Three paper filter cartridges in a vacuum and blast pump each need something to stand on that also carries their air. The cartridges have a 24 mm bore, are 80 or 105 mm long and pass up to 25 m³/h, the two short ones from the outside inward and the long one from the inside outward; the short ones are pulled off and pushed back by hand every month. Each seat is a flat face with a 22 mm hole, at least 8.5 mm deep, through which the air passes, and with three to a pump the yearly need is 1,200.

A short tube does both jobs: it centres the cartridge and carries the air. I turn it from aluminium bar and drill it.

The foot is 22.05 mm in diameter for a 22 mm hole, so it presses in and stays there when a cartridge is pulled off. It is 7 mm long, within the 8.5 mm available, and the wider body above it stops on the seat. The body is 23.8 mm in a 24 mm bore, an easy fit by hand, and its nose tapers over 3 mm to find the cartridge. It stands 40 mm high, half the length of the shorter cartridges.

Such a close tube would mask the paper round it. Two 12 mm cross holes, at 14 and 27 mm height and square to each other, make four openings that let air through there. The 19 mm bore has 284 mm², so 25 m³/h moves at 0.00694 / 0.000284 = 24.4 m/s. It leaves a wall of 1.5 mm in the foot and 2.4 mm above.

CAD program (CadQuery, mm):

```python
"""Filter holder."""

import cadquery as cq

HOLDER_D, HOLDER_BORE, HOLDER_L, HOLDER_SEAT, HOLDER_TAIL, HOLDER_FIT = 23.8, 19, 40, 22, 7, 0.05  # a pressed-in tube carries each cartridge
HOLDER_VENT, HOLDER_VENT_Z = 12, (14, 27)

HOLDER_NOSE = [(HOLDER_D / 2, 0), (HOLDER_D / 2, HOLDER_L - 3), (HOLDER_D / 2 - 1, HOLDER_L)]
HOLDER_FOOT = [(HOLDER_SEAT / 2 - 0.25, -HOLDER_TAIL), ((HOLDER_SEAT + HOLDER_FIT) / 2, 0.8 - HOLDER_TAIL), ((HOLDER_SEAT + HOLDER_FIT) / 2, 0)]

holder = (
    cq.Workplane("XZ")
    .polyline([(HOLDER_BORE / 2, -HOLDER_TAIL), *HOLDER_FOOT, *HOLDER_NOSE, (HOLDER_BORE / 2, HOLDER_L)])
    .close()
    .revolve(360, (0, 0, 0), (0, 1, 0))
)
for z, plane in zip(HOLDER_VENT_Z, ("YZ", "XZ")):
    vent = cq.Workplane(plane, origin=(0, 0, z)).circle(HOLDER_VENT / 2).extrude(HOLDER_D, both=True)
    holder = holder.cut(vent)

result = holder
```
